Between a forging hammer's lower die and its anvil goes a replaceable block that spreads the blow. One a hammer, six hammers a year.

Datum lies on the anvil slot's floor, at mid-length and 400 mm from its plain flank, which is on the -y side; x runs along the slot. The slot is 80 mm deep, with flanks undercut by 7°, and takes a tenon 800 mm wide at its sole, with a tapered key beside it. The die above has a parallel tenon, 400 mm wide at its sole and 82 mm high, with the same flanks. The die is 560 mm long in x. Its key lies on the +y side, is 50 mm thick at mid-length, tapers 1:100 and is driven in from the +x end.

A hard blow reaches 26 MN. All force must pass through the soles, never the shoulders. Forged stock comes up to 1,000 mm wide, and height may not exceed 400 mm.

The block turns a small loaded area into a larger one. The die's sole bears on 380 × 560 mm, as a root groove takes 20 mm of its width, and presses with 122 MPa. The block's own tenon, 800 mm wide and 1,000 mm long, passes that on at 33 MPa, less the same groove. C45 carries this, and the block is sawn from a forging.

It is 1,000 mm in x, the widest stock there is, 1,800 mm across and 330 mm high. That leaves 250 mm of solid steel between the die's slot and the sole below.

The tenon is 82 mm high in an 80 mm slot, so the shoulders stay 2 mm clear. The upper slot is 80 mm deep for the same reason, and one flank is set back and sloped 1:100 for the key. Grooves of 10 mm radius relieve the dovetails' roots.

Six stepped holes outside the die's slot take the screws that hold the block down while it is milled. An M24 thread in each side takes a hoist ring.

The model, in FreeCAD:

```python
"""Sow block."""

import math
import FreeCAD as App
import Part
from FreeCAD import Vector

SIDES = (-1, 1)
PITCH = {5: 0.8, 12: 1.75, 16: 2, 20: 2.5, 24: 3}
TOOL_HOLE = 8  # screws hold the block to the table through these while it is milled
WIDE_WAY = (50, 40)


def polar(r, angle):
    return r * math.cos(math.radians(angle)), r * math.sin(math.radians(angle))


SOW = (1000, 1800, 330)
DOVETAIL_DEPTH, DOVETAIL_ANGLE, SHOULDER_GAP, DIE_DOVETAIL, SOW_DOVETAIL = 80, 7, 2, 400, 800  # a dovetail bears on its sole
ANVIL_ROOT_R = 10
WEDGE_T = 50
WEDGE_TAPER = 1 / 100
SOW_SCREWS = [(x, s * 750) for x in (-400, 0, 400) for s in SIDES]


def turned(*profile):
    """A body of revolution about z through (radius, z)."""
    points = [Vector(r, 0, z) for r, z in profile]
    face = Part.Face(Part.makePolygon(points + points[:1]))
    return face.revolve(Vector(0, 0, 0), Vector(0, 0, 1), 360)


def blind_thread(d, depth):
    """What a tap and its drill take out under z = 0."""
    core, floor = (d - PITCH[d]) / 2, -depth - 3 * PITCH[d]
    return turned((0, 0), (d / 2, 0), (d / 2, -depth), (core, -depth), (core, floor), (0, floor - 0.6 * core))


def screw_way(d, web):
    """A hole from each face of a thick piece, and a tool hole through the web that is left about z = 0."""
    r = TOOL_HOLE / 2
    half = [(0, web / 2 + 12 * d), (d / 2, web / 2 + 12 * d), (d / 2, web / 2), (r, web / 2 - 0.6 * (d / 2 - r))]
    return turned(*half, *[(a, -z) for a, z in half[::-1]])


def with_holes(body, hole, places):
    """The body less a blind hole at each place."""
    return body.cut([hole.transformed(place.toMatrix()) for place in places])


FLANK_COS, FLANK_SIN = polar(1, DOVETAIL_ANGLE)


def slot_flanks(width, face, up):
    """A slot in a face that looks up (1) or down (-1). On the +y side it has room for a wedge, which is driven in from the +x end."""
    floor, reach = face - up * DOVETAIL_DEPTH, (width + WEDGE_T) / 2 + 10
    return [(Vector(0, -width / 2, floor), Vector(up, 0, 0), Vector(0, 0, up), 0, reach),
            (Vector(0, width / 2 + WEDGE_T / FLANK_COS, floor), Vector(-up, 0, 0), Vector(0, 0, up), up * WEDGE_TAPER / FLANK_COS, reach)]


def tenon_flanks(width, sole, up, block):
    height = DOVETAIL_DEPTH + SHOULDER_GAP
    neck = width / 2 - height * FLANK_SIN / FLANK_COS
    return [(Vector(0, s * neck, sole - up * height), Vector(s * up, 0, 0), Vector(0, 0, up), 0, block[1] / 2 - neck + 1) for s in SIDES]


SOW_SLOT = slot_flanks(DIE_DOVETAIL, SOW[2], 1)
SOW_TENON = tenon_flanks(SOW_DOVETAIL, 0, -1, SOW)


def flank_section(r, reach):
    """Down the flank, round the groove of radius r at its root, and along the floor."""
    top = DOVETAIL_DEPTH + 2 * SHOULDER_GAP
    return [(top * FLANK_SIN / FLANK_COS, top), (0, 0), (r * FLANK_COS, -r * FLANK_SIN - r), (2 * r * FLANK_COS, -2 * r * FLANK_SIN), (2 * r / FLANK_COS, 0), (reach, 0), (reach, top)]


def dovetailed(size, flanks, r):
    """A block on z = 0, with dovetails along x."""
    block = Part.makeBox(*size, Vector(-size[0] / 2, -size[1] / 2, 0))
    for root, x_dir, z_dir, taper, reach in flanks:
        y_dir = z_dir.cross(x_dir)
        lip, foot, groove, *floor = [root + y_dir * u + z_dir * v for u, v in flank_section(r, reach)]
        arc = Part.Arc(foot, groove, floor[0]).toShape()
        lines = Part.makePolygon([*floor, lip, foot])
        face = Part.Face(Part.Wire([arc] + lines.Edges))
        along = (x_dir + y_dir * taper) * size[0]
        block = block.cut([face.extrude(along * s) for s in SIDES])
    return block.removeSplitter()


def with_lifting_holes(block, size):
    """An M24 hole in each side takes a hoist ring."""
    return with_holes(block, blind_thread(24, 50), [
        App.Placement(Vector(0, s * size[1] / 2, 0.6 * size[2]), App.Rotation(Vector(0, 0, 1), Vector(0, s, 0)))
        for s in SIDES])


SOW_MIDDLE = (SOW[2] + DOVETAIL_DEPTH) / 2

block = with_holes(dovetailed(SOW, SOW_SLOT + SOW_TENON, ANVIL_ROOT_R), screw_way(*WIDE_WAY),
                   [App.Placement(Vector(x, y, SOW_MIDDLE), App.Rotation()) for x, y in SOW_SCREWS])

result = with_lifting_holes(block, SOW)
Part.show(result)
```
